- Holds the coupler of a heavy supply cable beside a vehicle's chassis.
- Datum: the chassis tube's vertical outer face, at the height of two M6 threads 60 mm apart. The face is flat from 34 mm below the threads to 10 mm above them.
- The coupler hangs upright, its axis 62 mm out from that face and midway between the threads. Its M50 neck points up, and its shoulder, 76 mm across, seats 30 mm below the threads.
- A nut 60 mm across flats tightens from above.
- The coupler reaches 215 mm below its shoulder, where the cable pulls with up to 300 N: down, outward or along the vehicle.
- It gets knocked by the cable and splashed with soil, and hands touch it daily.
- Five a year.

An outward pull at the coupler's lower end is the worst case: 300 N × 245 mm = 74 N m in the leg, at the height of the screws. At 90 mm wide, less two holes, and 8 mm thick that is 90 MPa, comfortable for 304.

The bracket is one plate folded to an angle, with a ledge 104 mm deep and a leg 56 mm high. The inside radius is 15 mm. Underneath, the flat then ends 39 mm from the coupler's axis, just clear of its 38 mm shoulder radius. Above, the M6 heads sit 2 mm beyond the bend.

The ledge has a 50.5 mm hole for the neck, and the leg two of 6.6 mm. Under the outward pull the leg bears on the upper end of the tube's flat face, 10 mm above the screws, and each screw sees about 3.8 kN.

Stainless needs no paint for the cable to knock off. Tumbling rounds the edges for hands.

The model, in FreeCAD:

```python
"""Coupler bracket.

The origin is on the coupler's axis, at its shoulder. X runs along the vehicle, Y toward the chassis tube and Z up.
The tube's outer face is at y = 62, and the M6 threads are at z = 30.
"""

import math

import FreeCAD as App
import Part
from FreeCAD import Vector

M3 = 3
M4 = 4
M5 = 5
M6 = 6
M8 = 8
M10 = 10
M12 = 12
CLEAR = {M3: 3.4, M4: 4.5, M5: 5.5, M6: 6.6, M8: 9, M10: 11, M12: 13.5}
RAIL = (60, 60, 4)
RAIL_Y = 530
EDGE_Y = RAIL_Y + RAIL[0] / 2
COUPLER_AT = (1375, -622)
COUPLER_SCREW_XS = (1345, 1405)
COUPLER_SCREW_Z = 492
COUPLER_Z = 462
COUPLER_BRACKET_T = 8


def fold(front, wall, top, t, radius, start, end):
    """Sheet of thickness t, folded up at the wall with that inside radius, from start to end along X."""
    outer = radius + t
    y, z = wall - outer, outer  # the bend's axis
    c = math.sqrt(0.5)

    def at(py, pz):
        return Vector(start, py, pz)

    section = Part.Wire([
        Part.LineSegment(at(front, 0), at(y, 0)).toShape(),
        Part.Arc(at(y, 0), at(y + outer * c, z - outer * c), at(wall, z)).toShape(),
        Part.LineSegment(at(wall, z), at(wall, top)).toShape(),
        Part.LineSegment(at(wall, top), at(wall - t, top)).toShape(),
        Part.LineSegment(at(wall - t, top), at(wall - t, z)).toShape(),
        Part.Arc(at(wall - t, z), at(y + radius * c, z - radius * c), at(y, t)).toShape(),
        Part.LineSegment(at(y, t), at(front, t)).toShape(),
        Part.LineSegment(at(front, t), at(front, 0)).toShape(),
    ])
    return Part.Face(section).extrude(Vector(end - start, 0, 0))


wall, rise = -EDGE_Y - COUPLER_AT[1], COUPLER_SCREW_Z - COUPLER_Z
bracket = fold(-42, wall, rise + 26, COUPLER_BRACKET_T, 15, -45, 45)
holes = [Part.makeCylinder(50.5 / 2, COUPLER_BRACKET_T + 2, Vector(0, 0, -1))]
for x in COUPLER_SCREW_XS:
    base = Vector(x - COUPLER_AT[0], wall + 1, rise)
    holes.append(Part.makeCylinder(CLEAR[M6] / 2, COUPLER_BRACKET_T + 2, base, Vector(0, -1, 0)))
bracket = bracket.cut(holes)

result = bracket
Part.show(result)
```
